- Carries a bought wheel on the end of a driven axle, on an outdoor robot that turns by skidding.
- Datum: the hub's inner end, which seats on a spacer sleeve of 30 bore and 40 outside. Sizes in mm.
- Axle: 30 diameter, with an 8 x 7 x 32 key from 2 to 34 out. An M20 nut presses on a washer of 21 x 44 x 8, 42 out, with 50 kN.
- Wheel: its disc is 4 thick and seats 36 out, with a 60.2 centre hole and four 10.5 holes on a 110 circle.
- Inboard, a fixed housing of 78 diameter ends 10 before the datum.
- Torque up to 250 N m, with 340 N m of bending at the inner end.
- 200 a year, four to a robot.

The key decides the steel. At 250 N m it pushes with 250 / 0.015 = 16.7 kN on 24 x 3 mm of keyway flank, which is 231 MPa. S235 would be at its yield point, so the hub is C45.

It is turned from a slug: a 56 mm barrel, a flange of 134 x 12 whose face lies 36 mm out, and a 60 mm spigot that centres the wheel. The flange is tapped M10 in four places, so studs go in from behind and the wheel comes off with its nuts alone.

The bore is 30.04 mm. Both ends are flat and take the nut's clamping. On the 40 mm sleeve, less the keyway and the chamfers, 50 kN make about 133 MPa, which C45 bears.

The keyway runs from end to end, because a broach has to pass through. Zinc plating guards against mud and wet.

The model, in build123d:

```python
"""Hub."""

from collections import namedtuple
from math import cos, dist, radians, sin
from build123d import *

Bore = namedtuple("Bore", "at along d depth kind sink", defaults=("through", 0))
PITCH = {2: 0.4, 3: 0.5, 4: 0.7, 5: 0.8, 6: 1, 8: 1.25, 10: 1.5, 12: 1, 20: 2.5, 9.73: 0.907, 13.16: 1.337, 26.44: 1.814}
UP = (0, 0, 1)
DOWN = (0, 0, -1)
RIM_FACE_X = 424
AXLE_D, AXLE_BEARING = 30, (30, 62, 16)  # 6206
SLEEVE_RING = (40, 20)
OUTER_BEARING_X = 352
HUB_X = OUTER_BEARING_X + AXLE_BEARING[2] + SLEEVE_RING[1]
HUB_L, HUB_D, HUB_FLANGE, HUB_FLANGE_T, HUB_PILOT, STUD_PCD = 42, 56, 134, 12, 60, 110


def place(at, z=UP, x=None):
    return Plane(at, x_dir=x, z_dir=z).location


def polar(r, angle):
    return r * cos(radians(angle)), r * sin(radians(angle))


def circle_of(diameter, count, start=0):
    return [polar(diameter / 2, start + 360 * k / count) for k in range(count)]


def broken(points):
    """A profile of (r, z) corners; a third number is that corner's chamfer."""
    out = []
    for k, (r, z, *size) in enumerate(points):
        if not size:
            out.append((r, z))
            continue
        for other in (points[k - 1], points[(k + 1) % len(points)]):
            share = size[0] / dist((r, z), other[:2])
            out.append((r + (other[0] - r) * share, z + (other[1] - z) * share))
    return out


def half_section(points):
    """The sketch to revolve about z."""
    with BuildSketch(Plane.XZ) as sketch:
        with BuildLine():
            Polyline(*broken(points), close=True)
        make_face()
    return sketch.sketch


def turned(points):
    with BuildPart() as part:
        revolve(half_section(points), Axis.Z)
    return part.part


def core_of(hole):
    """The drill that goes before a tap or reamer, and its depth to the shoulder."""
    if "tapped" in hole.kind:
        return round(hole.d - PITCH[hole.d] + 0.01, 1), hole.depth + 1.7 * PITCH[hole.d] * ("blind" in hole.kind)
    if "reamed" in hole.kind:
        return round(hole.d - 0.2, 1), hole.depth + 0.8 * ("blind" in hole.kind)
    return hole.d, hole.depth


def drill(holes):
    """Cuts holes into the piece that is being built. Blind ones end in the drill's point."""
    for hole in holes:
        (core, deep), r = core_of(hole), hole.d / 2
        mouth = [(hole.sink / 2, -0.5), (hole.sink / 2, 0), (r, hole.sink / 2 - r)] if hole.sink else [(r, -0.5)]
        step = [(core / 2, hole.depth), (core / 2, deep)] if deep > hole.depth else []
        tip = deep + 0.3 * core * ("blind" in hole.kind)
        add(place(hole.at, hole.along) * turned([(0, -0.5), *mouth, (r, hole.depth), *step, (0, tip)]), mode=Mode.SUBTRACT)


def keyway(width, top, z0, z1):
    """Cuts a hub's keyway toward +x."""
    with Locations((0, 0, z0)):
        Box(top, width, z1 - z0, align=(Align.MIN, Align.CENTER, Align.MIN), mode=Mode.SUBTRACT)


HUB_FACE, HUB_BORE, HUB_KEYWAY = RIM_FACE_X - HUB_X, AXLE_D + 0.04, AXLE_D / 2 + 3.3
HUB_PROFILE = [(HUB_BORE / 2, 0, 0.8), (HUB_D / 2, 0, 1.5), (HUB_D / 2, HUB_FACE - HUB_FLANGE_T, 3), (HUB_FLANGE / 2, HUB_FACE - HUB_FLANGE_T, 1), (HUB_FLANGE / 2, HUB_FACE, 1),
               (HUB_PILOT / 2, HUB_FACE), (HUB_PILOT / 2, HUB_L, 1), (HUB_BORE / 2, HUB_L, 0.8)]
HUB_HOLES = [Bore((x, y, HUB_FACE), DOWN, 10, HUB_FLANGE_T, "tapped") for x, y in circle_of(STUD_PCD, 4, 45)]

with BuildPart() as part:
    revolve(half_section(HUB_PROFILE), Axis.Z)
    keyway(8, HUB_KEYWAY, 0, HUB_L)
    drill(HUB_HOLES)

result = part.part
```
